Where a flexible steel cable guard enters the sheet shell of a waffle iron, something has to close the opening and keep coil and sheet from chafing.
- Guard: close-wound coil, 11.5 mm outside, with ends flared to 15.5 mm. This part goes on over a flare, before the shell is fitted.
- Shell: stainless sheet 0.8 mm thick. Its slot is 14 mm wide with a round end about the guard's axis, and runs to the shell's rim, 10.85 mm from that axis. The shell slides over this part along the slot.
- The guard flexes each time the lid is opened.
- The baking plate close by reaches about 200 °C; steam and batter outside.
- Two per iron, 120,000 a year.

Silicone is chosen for two of these needs: it stands the heat beside the plate, and it stretches. The bore is 11.2 mm, so it grips the 11.5 mm coil, yet it has to open by 38 % to pass the 15.5 mm flare.

A groove round a 14 mm neck takes the sheet. It is 1.1 mm wide for 0.8 mm of steel, so the shell slides in without force. The outer flange is 16.5 mm across and hides the slot's round end; its outer edge is rounded. Inside, a 15.6 mm barb stops the bush from being pulled out.

The rest of the slot would stay open to fingers and batter. A flat tongue, 14 mm wide and as thick as the groove, fills it down to the rim.

The bush is pressed in a tool parted under the flange, and the barb strips out.

The model, in CadQuery:

```python
"""Bush."""

import cadquery as cq

SHELL_T = 0.8
LEDGE, RIM_GAP = 5, 0.15  # the shell's rim stands just clear of this ledge
WALL_HOLE_Z = 16
BUSH_HOLE = 14
GUARD_D = 11.5
BUSH_D = 16.5
BUSH_OUT = 2.5
BUSH_IN = 3

bore, neck, groove = GUARD_D / 2 - 0.15, BUSH_HOLE / 2, SHELL_T + 0.3
part = (
    cq.Workplane("XZ")
    .polyline([(bore, -BUSH_IN), (neck - 0.2, -BUSH_IN), (neck + 0.8, -groove - 0.5), (neck + 0.8, -groove),
               (neck, -groove), (neck, 0), (BUSH_D / 2, 0), (BUSH_D / 2, BUSH_OUT), (bore, BUSH_OUT)])
    .close()
    .revolve(360, (0, 0), (0, 1))
    .edges(">Z").edges(cq.selectors.RadiusNthSelector(-1))
    .fillet(1.5)
)

# a tongue fills the shell's slot down to the rim
tongue = (
    cq.Workplane("XY")
    .rect(WALL_HOLE_Z - LEDGE - RIM_GAP, BUSH_HOLE, centered=(False, True))
    .extrude(-groove)
    .cut(cq.Workplane("XY").circle(bore).extrude(-groove))
)

result = part.union(tongue)
```
